A printing press turns on an upright shaft, and this part fixes that shaft to the top of a hollow sheet-metal column. The column is 190 mm square outside and 184 mm inside; in the middle of each face an M8 bolt comes through, 20 mm below the top edge. Inside, the column's seams reach to 61 mm from each face's centreline. The shaft has a 60 mm collar that sits on top, an M20 stud below it, and a 5 mm pin 22 mm off centre that stops it turning. It brings about 1 kN of downward load and a tilting moment of 146 Nm. One is needed per press, 1,000 a year.

The tilting moment has to pass from a 60 mm collar into thin column walls. I fold the cap from 8 mm S235 plate. If each side takes half the moment through a strip as wide as the collar, 73 Nm over 60 × 8²/6 = 640 mm³ is 114 MPa, about half of yield.

Four flanges, 80 mm wide and 48 mm deep, fold down inside the column and pass between the seams. Each is tapped M8, so no nut has to be held inside. They stand 0.25 mm clear of each wall, which leaves room for the coats of paint. Between the flanges the corners stay flat and rest on the column's edges, so the bolts don't carry the weight.

Relief slots 8 mm wide part corners from flanges, and the bends have a 10 mm inside radius. The plate is laser-cut, folded, drilled and tapped, then coated with the threads masked.

The model, in OpenSCAD:

```openscad
/* Column cap. Drawn with its top on z = 0 and its four tapped flanges up; the corners between them stay flat. */

$fn = 96;
eps = 0.01;

SHEET = 3;
BEND = 2 * SHEET; // outer radius of the column's own bends; the cap's corners are rounded to it
COLUMN = 190;
COLUMN_H = 585;
COLUMN_Z = 163;
SEAM_YS = [25, 205, 385, 565];
// its corners rest on the panels; the coats fill the play
CAP_T = 8;
CAP_R = 10;
CAP_W = 80;
CAP_DEPTH = 48;
CAP_PLAY = 0.25;
CAP_Z = COLUMN_Z + COLUMN_H + CAP_T;
CAP_BOLT = CAP_Z - COLUMN_Z - SEAM_YS[len(SEAM_YS) - 1];
CAP_OUT = COLUMN / 2 - SHEET - CAP_PLAY;
STUD_D = 20;
KEY_X = 22;
KEY_HOLE = 5.2;

flat = CAP_OUT - CAP_T - CAP_R;

function arc(c, r, from, to, n = 24) =
    [for (i = [0:n]) let (a = from + (to - from) * i / n) c + r * [cos(a), sin(a)]];

// A square bend up from a sheet that ends at x = 0, and the flat beyond it. holes: [y, z, diameter].
module flange(width, height, corner = 5, holes = [], t = SHEET, r = SHEET) {
    out = r + t;
    intersection() {
        // the bend, seen from the side
        rotate([90, 0, 0])
            linear_extrude(width + 2 * eps, center = true)
                polygon(concat(
                    [[-eps, 0]],
                    arc([0, out], out, -90, 0),
                    [[out, height + eps], [r, height + eps]],
                    arc([0, out], r, 0, -90),
                    [[-eps, t]]
                ));

        // its outline, seen from the front
        translate([-2 * eps, 0, 0])
            rotate([90, 0, 90])
                linear_extrude(out + 4 * eps)
                    difference() {
                        hull() {
                            translate([-width / 2, -1])
                                square([width, 1]);
                            for (side = [-1, 1])
                                translate([side * (width / 2 - corner), height - corner])
                                    circle(r = corner);
                        }
                        for (h = holes)
                            translate([h[0], h[1]])
                                circle(d = h[2]);
                    }
    }
}

// Room for one flange, with a round-ended relief slot on each side of its bend.
module notch() {
    translate([flat, 0]) {
        translate([0, -CAP_W / 2 - CAP_T])
            square([COLUMN, CAP_W + 2 * CAP_T]);
        for (side = [-1, 1])
            hull()
                for (x = [-CAP_T / 2, CAP_T / 2])
                    translate([x, side * (CAP_W + CAP_T) / 2])
                        circle(d = CAP_T);
    }
}

module cap() {
    linear_extrude(CAP_T)
        difference() {
            offset(r = BEND)
                square(COLUMN - 2 * BEND, center = true);
            circle(r = STUD_D / 2 + 0.25);
            translate([KEY_X, 0])
                circle(d = KEY_HOLE);
            for (angle = [0, 90, 180, 270])
                rotate(angle)
                    notch();
        }

    for (angle = [0, 90, 180, 270])
        rotate(angle)
            translate([flat, 0, 0])
                flange(CAP_W, CAP_DEPTH, holes = [[0, CAP_BOLT, 8]], t = CAP_T, r = CAP_R);
}

cap();
```
